This part holds the soft front bumper of a 369 kg floor robot. Positions in mm: x from the middle, y back from the bumper's nose, z from the floor.
- Hangs on four 20 mm steel posts with M8 threads, ending at z 66, at (±112, 72) and (±204, 150).
- Bumper face: nearly flat to (±184, 11), slanting to (±291, 88), then straight back to y 210. Foam and switch strip fill the first 26 mm behind it; the rubber's ribs rest on the part from 26 to 44 mm behind it.
- Two cliff sensors with M30 threads look down at (±164, 100).
- M6 socket screws above (±234, 146) are driven from below.
- A caster sweeps a 65 mm radius round (0, 120) at this height.
- Touch at 0.15 m/s, cushioned over 14 mm.
- Wet floor; 300 a year.

Everything here lies in one plane, so the part is a flat plate: 6 mm S235, laser-cut and powder coated against the wet.

Its outer edge follows the bumper's face 26 mm behind it, which gives the foam an even backing all round. The inside is cut away to a C that opens to the rear. In front of the caster the cut starts at y 50, which leaves 5 mm to the wheels' sweep and still a bar wide enough for both ribs.

Four 9 mm holes take the post screws, and 30.5 mm holes take the sensors. Two 14 mm holes let a driver through to the screws above, so the bumper can stay on.

The touch gives 0.5 × 369 × 0.15² = 4.2 J. Over 14 mm that is about 300 N on average. With twice that as a peak, each post takes 150 N if the four share it evenly.

CAD program (OpenSCAD, mm):

```openscad
// Bumper carrier. A driver reaches the front cover's two screws through it.

$fn = 96;

CLIFF_THREAD = 30;
PANEL_PLAY = 0.5;
CLIFF_HOLE = CLIFF_THREAD + PANEL_PLAY;
POST_AT = [234, 146];
POST_HOLE = 14;
BUMPER_PLAN = [[184, 11, 60], [291, 88, 55]]; // x, y, corner radius
BUMPER_END = 210;
CUSHION_BACK = 26;
CLEAR_M8 = 9;
CARRIER_Z = 60;
CARRIER_T = 6;
CARRIER_POSTS = [[112, 72], [204, 150]];
CLIFF_AT = [164, 100];
ARC_STEPS = 24; // segments in each rounded corner

function unit(v) = v / norm(v);

// A whole outline from its half at positive x.
function both(half) = concat(
    half,
    [for (i = [len(half) - 1 : -1 : 0]) let (p = half[i]) if (p.x != 0) [-p.x, p.y, p.z]]
);

// The arc that rounds corner p, between its neighbours before and after.
function corner(p, before, after, radius) =
    let (
        a = unit(before - p),
        b = unit(after - p),
        half = acos(a * b) / 2,
        centre = p + unit(a + b) * radius / sin(half),
        start = p + a * radius / tan(half) - centre,
        turn = sign(cross(b, a)) * (180 - 2 * half)
    )
    [for (i = [0 : ARC_STEPS])
        let (t = turn * i / ARC_STEPS)
        centre + [start.x * cos(t) - start.y * sin(t), start.x * sin(t) + start.y * cos(t)]];

// A face through corners [u, v, radius].
module outline(points) {
    n = len(points);
    xy = [for (p = points) [p.x, p.y]];
    polygon([for (k = [0 : n - 1])
        each points[k].z > 0
            ? corner(xy[k], xy[(k + n - 1) % n], xy[(k + 1) % n], points[k].z)
            : [xy[k]]]);
}

// Round holes on both sides.
module holes(places, d)
    for (p = places, side = [-1, 1])
        translate([side * p.x, p.y])
            circle(d = d);

function bumper_plan(less = 0, end = BUMPER_END + 40) =
    let (p0 = BUMPER_PLAN[0], p1 = BUMPER_PLAN[1])
    both([
        [0, less - 2, 1200],
        [p0.x - less * 0.34, p0.y + less * 1.02, p0.z - less],
        [p1.x - less, p1.y + less * 0.52, p1.z - less],
        [p1.x - less, end, 0]
    ]);

module carrier()
    translate([0, 0, CARRIER_Z])
        linear_extrude(CARRIER_T)
            difference() {
                outline(bumper_plan(CUSHION_BACK, BUMPER_END - 2));
                outline(both([[72, 50, 20], [92, 128, 20], [180, 166, 20], [215, 176, 10], [222, 260, 0]]));
                holes(CARRIER_POSTS, CLEAR_M8);
                holes([CLIFF_AT], CLIFF_HOLE);
                holes([POST_AT], POST_HOLE);
            }

carrier();
```
